The first reduction in a truck's drive gearbox needs its larger gear. It meshes with a 19-tooth pinion of module 2, 20° pressure angle, on a parallel shaft 85 mm away.

Heights are from the end face of the bearing ring on which the gear stands. This is the narrow end of the inner ring of a 30204 taper roller bearing, and the bearing's cage runs close round it. The shaft is 20 mm in diameter, with a 6 x 6 x 20 mm key, and ends at 30.75 mm. An M16 nut above it must clamp the gear against the ring. A fixed plate with a 41 mm bore surrounds the shaft from 1.75 to 9.75 mm. The pinion's teeth span 9.25 to 33.25 mm. The housing's wall is 71 mm from the shaft's axis.

Peak torque on this shaft is 77 N m, in both directions, in an oil bath. Quantity: 150 a year.

The centre distance fixes the teeth: 2 x 85 / 2 - 19 = 66, a ratio of 3.47:1. The tip diameter is 136 mm, which leaves 3 mm to the wall.

At 77 N m the teeth carry 77 / 0.066 = 1,170 N. Over a 20 mm face, bending is only about 68 MPa, but the contact pressure on the flanks reaches about 660 MPa. That is too much for soft steel in long service, so the gear is 16MnCr5, turned, hobbed and case-hardened. The teeth are thinned by 0.12 mm for backlash.

The rim runs from 11.25 to 31.25 mm, inside the pinion's width and 1.5 mm above the fixed plate. A 36 mm hub reaches down into the plate's bore and ends at 3.5 mm, on a plain steel spacer that stands on the bearing ring. The gear ends 0.5 mm above the shaft's shoulder, so the nut clamps the gear and not the shaft. A 6 mm keyway runs the full length of the bore.

The spacer keeps the hub off the bearing's cage. Against this end of a 30204 an abutment may measure 27 mm at most, or it can rub the cage. The gear can't have so narrow a foot itself: the keyway's corners lie 13.15 mm from the axis and would leave only 0.35 mm of wall, which hardens right through and may crack. In the 36 mm hub they leave 4.85 mm.

The spacer is asked of the shaft's designer: a plain steel ring without a keyway, 20.2 mm inside, no more than 27 mm outside and 3.5 mm thick. It goes on the shaft before the key.

The model, in CadQuery:

```python
"""Spur wheel. Its axis is z, and the end face of the bearing ring is at z = 246.75."""

import math
import cadquery as cq

SPUR_M = 2
SPUR_TEETH = 66
BACKLASH = 0.12
KEYWAY = (6, 12.8)  # DIN 6885: width, depth from the axis
HUB_D = 36
BORE_D = 20
HUB_Z = 250.25  # a 3.5 mm spacer keeps the hub off the bearing's cage
RIM_Z = (258, 278)


def polar(r, angle):
    return r * math.cos(math.radians(angle)), r * math.sin(math.radians(angle))


def gear_outline(workplane, module, teeth):
    """Involute teeth of 20 degrees; one is centred on +x."""
    pitch = module * teeth / 2
    base, root, tip = pitch * math.cos(math.radians(20)), pitch - 1.25 * module, pitch + module
    involute = lambda r: math.tan(math.acos(base / r)) - math.acos(base / r)
    half = lambda r: math.degrees((math.pi * module / 2 - BACKLASH) / (2 * pitch) + involute(pitch) - involute(r))
    radii = [root + (tip - root) * f for f in (0, 0.15, 0.4, 0.7, 1)]
    step = 360 / teeth
    wire = workplane.moveTo(*polar(root, -half(root)))
    for k in range(teeth):
        a = k * step
        wire = (
            wire.spline([polar(r, a - half(r)) for r in radii[1:]], includeCurrent=True)
            .threePointArc(polar(tip, a), polar(tip, a + half(tip)))
            .spline([polar(r, a + half(r)) for r in radii[-2::-1]], includeCurrent=True)
            .threePointArc(polar(root, a + step / 2), polar(root, a + step - half(root)))
        )
    return wire.close()


rim = gear_outline(cq.Workplane("XY", origin=(0, 0, RIM_Z[0])), SPUR_M, SPUR_TEETH).extrude(RIM_Z[1] - RIM_Z[0])

low = cq.Workplane("XY", origin=(0, 0, HUB_Z))
length = RIM_Z[1] - HUB_Z
hub = low.circle(HUB_D / 2).extrude(RIM_Z[0] - HUB_Z)
bore = low.circle(BORE_D / 2).extrude(length)
keyway = low.box(KEYWAY[1], KEYWAY[0], length, centered=(False, True, False))

result = rim.union(hub).cut(bore).cut(keyway)
```
